Short axle for one wheel of a thrown robot. Distances in mm, outward from the robot's middle plane.

- Needle rollers run directly on it: bore 12 at 95.5–107.5, bore 16 at 115.3–127.3. Seal lips, bore 16, at 127.6–130.6.
- A fixed web ends at 110.5, with a 1 mm thrust washer (bore 12.6) outside it; 3200 N inward in a side fall. End play 0.2.
- A loose collar, bore 10.1, at 92–94 stops it outward.
- Two clutch washers, bore 10.08 with flats 8.08 apart, lie between 81.85 and 88.85 and bring 2.8 N m. Springs push them inward with 580 N against a 10 × 1 circlip.
- Wheel: pilot bore 27.7 at 131.5–133.5, then a hole 18.2 with flats 14.2 apart to 146. An M6 × 10 screw holds it.
- Landing: 2600 N at 128.5, with 1300 N sideways at radius 75.
- Wet grit outside. 600 a year.

Rollers running on the axle need a hard track, and the wet asks for stainless: 420, turned, milled for the flats, hardened to 55 HRC and ground on the tracks.

Diameters rise outward, 10, 12 and 16 mm, so collar, springs and washers all go on from the inner end. The 12 to 16 step lies at 111.7, which leaves the 0.2 mm of play and takes the side fall on the thrust washer. It is also the most stressed section. The landing puts 5.9 kN on the inner rollers, 10.2 mm away: 60 N m, or about 350 MPa before the notch is counted. Steel this hard can crack from a sharp inner corner in a landing, so the step's has a radius of 0.3 mm, which holds the peak to about 800 MPa against some 1400 at yield. The washer's designer is asked for a 0.3 mm chamfer on that side of the thrust washer's bore, to clear it. The flange's two corners, toward the seal and toward the wheel, see up to 90 N m, or about 225 MPa. They have the same radius, which holds their peak to about 600 MPa. The outer one follows the flats too, and the wheel's designer is asked for a 0.3 mm chamfer all round the inner edge of the 18.2 mm hole, to clear it.

Flats 8 mm apart take the torque from the clutch washers. At the outer end a 27.5 mm flange centres the wheel, and an 18 mm end with flats 14 mm apart turns it. That end stops at 145.5, half a millimetre inside the wheel's face, so the M6 screw clamps the wheel and not the axle.

The model, in FreeCAD:

```python
"""Axle. A stub axle in one with its hub."""

import math

import FreeCAD as App
import Part
from FreeCAD import Vector

WHEEL_X = 128.5  # half the track
NAVE_IN = 5
HUB_D = 18
HUB_FLATS = 14
CAP_THREAD = 6
CLUTCH_PLATE_T = 2
LINING_T = 1
PRESSURE_T = 1.5
SPRINGS, SPRING_FITTED = 3, 1.05  # in series, 580 N: it slips at 2.8 N m, and still holds 2 N m after 0.3 of wear
SPACER_L = 2
AXLE_D, TRACK_X = 10, 94  # the clutch's seat, and where it ends
NEEDLE_W = 12
INNER_TRACK = 12
INNER_NEEDLE_X = 95.5
OUTER_TRACK = 16
THRUST_T = 1
END_PLAY = 0.2
WEB_T = 3
WEB_X = INNER_NEEDLE_X + NEEDLE_W
THRUST_XS = (TRACK_X, WEB_X + WEB_T)
STEP_X = THRUST_XS[1] + THRUST_T + END_PLAY
STACK_END = TRACK_X - SPACER_L
SPRING_X = STACK_END - SPRINGS * SPRING_FITTED
PRESSURE_XS = (SPRING_X - PRESSURE_T, SPRING_X - 2 * PRESSURE_T - 2 * LINING_T - CLUTCH_PLATE_T)
AXLE_IN, AXLE_GROOVE, AXLE_GROOVE_W = 79.6, 9.6, 1.1  # DIN 471 10 x 1
AXLE_FLATS = 8
CORNER_R = 0.3  # steel of 55 HRC can crack from a sharp inner corner; washer and wheel each need a 0.3 chamfer to clear it
HUB_FLANGE_D, HUB_FLANGE_T, HUB_END, CAP_TAP_DEEP, AXLE_BORE_DEEP = 27.5, 2, 17, 12, 28


def turned(points):
    """A round piece about z, from the (diameter, z) corners of its half section."""
    corners = [Vector(d / 2, 0, z) for d, z in points]
    half = Part.Face(Part.makePolygon(corners + corners[:1]))
    return half.revolve(Vector(0, 0, 0), Vector(0, 0, 1), 360)


def groove(floor, mouth, z, w):
    return turned([(floor, z), (mouth, z), (mouth, z + w), (floor, z + w)])


PILOT_Z = NAVE_IN - HUB_FLANGE_T
AXLE_END, FLANGE_X, HUB_X, FLAT_END = WHEEL_X + HUB_END, WHEEL_X + PILOT_Z, WHEEL_X + NAVE_IN, SPRING_X + 1
AXLE_SHANK = [(AXLE_D - 0.6, AXLE_IN), (AXLE_D, AXLE_IN + 0.3), (AXLE_D, TRACK_X), (INNER_TRACK - 0.4, TRACK_X), (INNER_TRACK, TRACK_X + 0.7), (INNER_TRACK, STEP_X),
              (OUTER_TRACK - 0.5, STEP_X), (OUTER_TRACK, STEP_X + 1), (OUTER_TRACK, FLANGE_X), (HUB_FLANGE_D, FLANGE_X)]
AXLE_HUB = [(HUB_D - 2, AXLE_END), (HUB_D, AXLE_END - 1), (HUB_D, HUB_X), (HUB_FLANGE_D - 0.6, HUB_X), (HUB_FLANGE_D, HUB_X - 0.3)]

axle = turned([(0, AXLE_IN), *AXLE_SHANK, *AXLE_HUB[::-1], (0, AXLE_END)])
axle = axle.cut(groove(AXLE_GROOVE, INNER_TRACK, PRESSURE_XS[1] - AXLE_GROOVE_W, AXLE_GROOVE_W))
for across, d, start, end in ((AXLE_FLATS, AXLE_D, AXLE_IN, FLAT_END), (HUB_FLATS, HUB_D, HUB_X, AXLE_END)):  # for the pressure washers, and for the rim
    for x in (across / 2, -across / 2 - 3):
        axle = axle.cut(Part.makeBox(3, d, end - start, Vector(x, -d / 2, start)))
axle = axle.removeSplitter()

for z, d in ((STEP_X, INNER_TRACK), (FLANGE_X, OUTER_TRACK), (HUB_X, HUB_D)):  # the inner corners at the step and on both sides of the flange
    corner = [e for e in axle.Edges
              if all(abs(v.Z - z) < 0.01 and math.hypot(v.X, v.Y) < d / 2 + 0.01 for v in e.Vertexes)]
    axle = axle.makeFillet(CORNER_R, corner)

for r, deep in ((CAP_THREAD / 2, CAP_TAP_DEEP), (2.5, AXLE_BORE_DEEP)):
    axle = axle.cut(Part.makeCylinder(r, deep, Vector(0, 0, AXLE_END - deep)))

result = axle
Part.show(result)
```
